This part hangs a SCARA robot from two ceiling beams; 150 a year. Datum: shoulder axis and underside.

- Beams, on top: four M10 screws from below in a 195 mm square, centred 42 mm behind the axis, and two 6 mm dowels on its cross centreline.
- Shoulder reducer, below: 142 mm flange, 90 mm boss standing 12 mm up, twelve M5 threads on 126 mm.
- Hood, on top: rim 232 × 162 mm, centred like the square, with M4 threads at 209 × 139 mm.
- Motor stool, on top: M5 screws at 50 × 105 mm, centred 97.3 mm behind the axis.
- Harness bracket: two M4, 53 mm in front, 22 mm apart.
- Earth bar: two M4, 42 mm apart, 55 mm to one side.

The site's earth wire also ends here. The arm tilts the reducer with up to 425 N m. A tall cover sweeps past 12 mm below the underside. Dry factory air.

Everything refers to the shoulder axis, so I mill the plate from 6061-T6 and cut the reducer's face and its 90 mm bore in one set-up. It measures 240 × 224 mm, which holds the hood's rim and the beam screws.

It is 19 mm thick. The stool's M5 threads are 14 mm deep and still end blind, and 9 mm remains under each M10 head. Those heads sit in 21 mm counterbores, 10 mm deep, clear of the passing cover. The tilt pulls hardest when the arm points to a corner of the square: it then loads one M10 with about 425 / (√2 × 0.195) = 1.5 kN.

The reducer's screws go in from above and the hood's from below, all with sunk heads. So the hood comes off while the plate stays on the beams. The plate is painted, but the earth bar gets a bare pocket 0.3 mm deep. The site's earth has an M4 thread in the front edge. On paint its lug would earth the robot only through the screw, so I have a circle of 11 mm round that thread masked before the plate is painted. An M4 lug, about 9 mm wide, then lies on bare metal. A 6 mm hole in the underside takes a pin that sets the shoulder's zero.

The part in FreeCAD (millimetres):

```python
"""Base plate."""

import math
import FreeCAD as App
import Part
from FreeCAD import Vector

PITCH = {3: 0.5, 4: 0.7, 5: 0.8, 6: 1.0}
CLEARANCE = {3: 3.4, 4: 4.5, 5: 5.5, 6: 6.6}
COUNTERBORE = {3: 6.5, 4: 7.5, 5: 10}
THREAD_DEPTH = {3: 9, 4: 12, 5: 14, 6: 15}
LEAD_IN = 0.5
EARTH_SINK = 0.3
DOWEL_HOLE = 8
UP, DOWN = 1, -1
CENTRE = [(0, 0)]


def ring(diameter, count, start=0):
    """Points on a bolt circle."""
    turns = [math.radians(start + 360 * k / count) for k in range(count)]
    return [(diameter / 2 * math.cos(t), diameter / 2 * math.sin(t)) for t in turns]


def corners(length, width):
    """The corners of a centred rectangle."""
    return [(i * length / 2, j * width / 2) for i, j in ((1, 1), (-1, 1), (-1, -1), (1, -1))]


def shifted(points, x, y=0):
    return [(u + x, v + y) for u, v in points]


ZERO_PIN = 6
ZERO_AT = (60, 45)
BELT_PITCH = 5


def centres(driver, driven, length):
    """The centre distance at which this stock length is taut."""
    free = length - (driver + driven) * BELT_PITCH / 2
    step = (driven - driver) * BELT_PITCH / math.pi
    return round((free + math.sqrt(free**2 - 2 * step**2)) / 4, 1)


SHOULDER_BELT_CENTRES = centres(32, 40, 375)
SHOULDER_REDUCER_BOSS = 90  # size 32
SHOULDER_RING_BOLTS = ring(126, 12)

BASE_X = 42
PLATE_LENGTH, PLATE_WIDTH, PLATE_H, PLATE_CORNER = 240, 224, 19, 4
CEILING_SQUARE = 195
CEILING_HOLE, CEILING_BOLTS = 11, shifted(corners(CEILING_SQUARE, CEILING_SQUARE), BASE_X)  # M10
CEILING_SEAT, CEILING_SINK = 21, 10  # sinks an M10 head and its washer, 10 clear of the quill cover's sweep
CEILING_DOWEL, CEILING_DOWELS = 6, shifted(ring(CEILING_SQUARE, 2, 90), BASE_X)
SITE_EARTH_AT = (-75, 10)  # M4, in the plate's front edge; a circle of 11 round it is masked from the paint
HOOD_LENGTH = 222
HOOD_WIDTH = 152
HOOD_BOLTS = shifted(corners(HOOD_LENGTH - 13, HOOD_WIDTH - 13), BASE_X)
EARTH_BAR, EARTH_BAR_AT, EARTH_BAR_BOLTS = (52, 10, 10), (0, 55), ring(42, 2)
SHOULDER_STOOL_BOLTS = corners(50, 105)
BRACKET_BOLTS = [(53, -11), (53, 11)]


def spots(points, z, way=UP):
    """Places on a level face that looks up or down, each a point and the face's normal."""
    return [(Vector(x, y, z), Vector(0, 0, way)) for x, y in points]


def end_spots(points, x, way):
    """Places (y, z) on a face that looks along +x or -x."""
    return [(Vector(x, y, z), Vector(way, 0, 0)) for y, z in points]


def holes(places, diameter, depth):
    return [Part.makeCylinder(diameter / 2, depth, point, normal * -1) for point, normal in places]


def cones(places, diameter, depth, angle):
    height = diameter / 2 / math.tan(math.radians(angle / 2))
    return [
        Part.makeCone(diameter / 2, 0, height, point - normal * depth, normal * -1)
        for point, normal in places
    ]


def counterbored(places, size, depth):
    return holes(places, CLEARANCE[size], depth) + holes(places, COUNTERBORE[size], size + 0.5)


def tapped(places, size):
    """Blind threads, drilled three pitches deeper."""
    core, drilled = size - PITCH[size], THREAD_DEPTH[size] + 3 * PITCH[size]
    return (
        holes(places, core, drilled)
        + cones(places, core, drilled, 118)
        + holes(places, size, THREAD_DEPTH[size])
    )


def dowel_holes(places, diameter):
    return (
        holes(places, diameter, DOWEL_HOLE)
        + holes(places, diameter - 0.2, DOWEL_HOLE + 1)
        + cones(places, diameter - 0.2, DOWEL_HOLE + 1, 118)
    )


def seat(place, diameter, depth):
    """A pilot bore with its lead-in."""
    point, normal = place
    lead_in = Part.makeCone(diameter / 2 + LEAD_IN, diameter / 2 - LEAD_IN, 2 * LEAD_IN, point, normal * -1)
    return holes([place], diameter, depth) + [lead_in]


def rounded(length, width, height, radius, x=0, y=0, z=0):
    box = Part.makeBox(length, width, height, Vector(x - length / 2, y - width / 2, z))
    uprights = [e for e in box.Edges if abs(e.CenterOfMass.z - z - height / 2) < 1e-3]
    return box.makeFillet(radius, uprights)


BASE_STOOL_BOLTS = shifted(SHOULDER_STOOL_BOLTS, SHOULDER_BELT_CENTRES)
BASE_M4 = [(-x, -y) for x, y in BRACKET_BOLTS]
BASE_EARTH = spots(shifted(EARTH_BAR_BOLTS, *EARTH_BAR_AT), PLATE_H - EARTH_SINK)
SITE_EARTH = end_spots([SITE_EARTH_AT], BASE_X - PLATE_LENGTH / 2, -1)


def earth_bar_pad():
    return rounded(EARTH_BAR[0] + 6, EARTH_BAR[1] + 3, EARTH_SINK, 4, *EARTH_BAR_AT, PLATE_H - EARTH_SINK)


plate = rounded(PLATE_LENGTH, PLATE_WIDTH, PLATE_H, PLATE_CORNER, BASE_X)
plate = plate.cut(seat(spots(CENTRE, 0, DOWN)[0], SHOULDER_REDUCER_BOSS, PLATE_H))
plate = plate.cut(holes(spots(CEILING_BOLTS, PLATE_H), CEILING_HOLE, PLATE_H))
plate = plate.cut(holes(spots(CEILING_BOLTS, 0, DOWN), CEILING_SEAT, CEILING_SINK))
plate = plate.cut(dowel_holes(spots([ZERO_AT], 0, DOWN), ZERO_PIN))
plate = plate.cut(holes(spots(CEILING_DOWELS, PLATE_H), CEILING_DOWEL, PLATE_H))
plate = plate.cut(counterbored(spots(SHOULDER_RING_BOLTS, PLATE_H), 5, PLATE_H))
plate = plate.cut(counterbored(spots(HOOD_BOLTS, 0, DOWN), 4, PLATE_H))
plate = plate.cut(tapped(spots(BASE_STOOL_BOLTS, PLATE_H), 5))
plate = plate.cut(earth_bar_pad())
plate = plate.cut(tapped(spots(BASE_M4, PLATE_H) + BASE_EARTH + SITE_EARTH, 4))

result = plate.removeSplitter()
Part.show(result)
```
